In a mower's cutting-height adjuster, a hand-turned cam raises the cutter by a finger that rests on its helical ramp. A stretched rubber seal pulls the cutter up with about 20 N at the lowest setting, so a second piece must push the finger down.

Heights are from a shoulder on the cam's hub.

- Hub above the shoulder: 15.0 mm across, tapering to 14.6 at 13.5 mm, with flats 6.45 and 6.9 mm from the axis at the shoulder, which lean inward by 0.14 mm up to the hub's end.
- A fixed roof lies at 14.1 mm.
- Finger: 4 mm wide, 10 mm high, reaching inward to 13 mm from the axis. Its flat top is 4.5 mm below the shoulder at the highest setting, and falls 40 mm over 300 degrees of turn. Seen from above, the cam turns counter-clockwise to lower it, and at the highest setting the 6.45 mm flat stands a quarter turn counter-clockwise from the finger.
- Free room round the axis: radius 21 mm.
- Goes on after the finger is in place, in one position only.
- Runs dry. 50,000 a year.

Dry sliding on the finger decides the material: acetal, injection moulded.

The piece is a disc 37 mm across with a hub above and a curved wall below, whose lower edge is the helix. The wall lies between radii of 14 and 17.5 mm and narrows downward for draft. The finger pushes up and along this wall, hardly across it, so it can be slim even where it hangs more than 40 mm deep.

The edge stands 1.5 mm above the finger's middle. That looks loose, but the ramp rises about 26 degrees, and over half the finger's 4 mm width it takes up 1 mm. About half a millimetre of real play is left at the finger.

The bore copies the hub's two unequal flats and is 0.06 mm tight, so it presses on one way only. The hub ends 0.6 mm under the fixed roof, which stops it from working off. Nothing else holds the cam down, so the seal can lift cam and piece by that 0.6 mm too. With the play at the finger, the cutter can stand about 1.1 mm too high.

The part in build123d (millimetres):

```python
"""Cam top. The ramp that pushes the finger down against the rubber seal's pull. It is keyed on the cam, and the fixed roof keeps it there.
The shoulder from which the brief measures lies at z = 172.5 (CAM_LID). It is drawn at the highest setting, with the finger toward -y."""

import math
from build123d import *

CUT_TRAVEL = 40
KNOB_TURN = 300
CUP_TOP = 168
CAM_Z = 112
CAM_LID = 172.5
CAM_HUB = 186


def lean(height, draft):
    return abs(height) * math.tan(math.radians(draft))


def box(width, depth, radius, x=0, y=0):
    """The corners of a rounded rectangle."""
    return [(x + i * width / 2, y + j * depth / 2, radius) for i, j in ((1, -1), (1, 1), (-1, 1), (-1, -1))]


def outline(corners, inset=0, z=0):
    """A level wire round corners (x, y, radius), counter-clockwise, moved inward by inset."""
    points, bends = [Vector(x, y, z) for x, y, _ in corners], []
    for k, point in enumerate(points):
        a, b = (point - points[k - 1]).normalized(), (points[(k + 1) % len(points)] - point).normalized()
        turn, inward = math.atan2(a.cross(b).Z, a.dot(b)), Vector(0, 0, 1).cross(a + b).normalized()
        point += inward * (inset / math.cos(turn / 2))
        radius = corners[k][2] and max(corners[k][2] - math.copysign(1, turn) * inset, 0.3)
        reach = radius * math.tan(abs(turn) / 2)
        bends.append((point - a * reach, point + inward * math.copysign(radius / math.cos(turn / 2) - radius, turn), point + b * reach))
    edges = []
    for before, (start, middle, end) in zip(bends[-1:] + bends, bends):
        edges.append(Edge.make_line(before[2], start))
        if (end - start).length > 1e-6:
            edges.append(Edge.make_three_point_arc(start, middle, end))
    return Wire(edges)


def pad(corners, z0, z1, draft=1.0, inset=0.0):
    """An outline raised from z0 to z1, narrowing by the draft."""
    if not draft:
        return Solid.extrude(Face(outline(corners, inset, z0)), (0, 0, z1 - z0))
    return Solid.make_loft([outline(corners, inset, z0), outline(corners, inset + lean(z1 - z0, draft), z1)], ruled=True)


def turned(profile, x=0, y=0):
    """A profile of (radius, z) revolved about an upright axis."""
    return Solid.revolve(Face(Wire.make_polygon([(x + r, y, z) for r, z in profile])), 360, Axis((x, y, 0), (0, 0, 1)))


def peg(d, z0, z1, x=0, y=0, draft=0.7):
    """A round of diameter d at z0, narrowing by the draft toward z1."""
    return turned([(0, z0), (d / 2, z0), (d / 2 - lean(z1 - z0, draft), z1), (0, z1)], x, y)


def rod(d, z0, z1, x=0, y=0):
    return peg(d, z0, z1, x, y, 0)


def cut(*solids):
    add(list(solids), mode=Mode.SUBTRACT)


def keyed(solid, flats, z0, z1, grow):
    """A round with two unequal flats from z0 up, so that its mate goes on one way only."""
    return solid - [pad(box(6, 20, 0, math.copysign(abs(x) + 3 + grow, x)), z0, z1 + 1, -0.6) for x in flats]


def cam_hub(grow=0.0):
    return keyed(peg(16.4 + 2 * grow, CAM_Z + 2, CAM_HUB), (6.45, -6.9), CAM_LID, CAM_HUB, grow)


def ramp(root, edge):
    """A curved wall from the height root to a helical edge, which falls from the height edge by the cutter's travel."""
    sections = []
    for turn in range(-12, KNOB_TURN + 13, 12):
        z = edge - CUT_TRAVEL * turn / KNOB_TURN
        taper = lean(z - root, 0.7)
        foot = 1.5 * taper * (1 - 2 * turn / KNOB_TURN)
        sections.append(Wire.make_polygon([(14, foot, root), (17.5, foot, root), (17.5 - taper, 0, z), (14 + taper, 0, z)]).rotate(Axis.Z, -90 - turn))
    return Solid.make_loft(sections)


with BuildPart() as part:
    add([rod(37, CAM_LID, CAM_LID + 2.8), peg(19.8, CAM_LID + 1, CAM_HUB), ramp(CAM_LID + 1, CUP_TOP + 1.5)])
    cut(cam_hub(-0.03) & rod(20, CAM_LID, CAM_HUB))

result = part.part
```
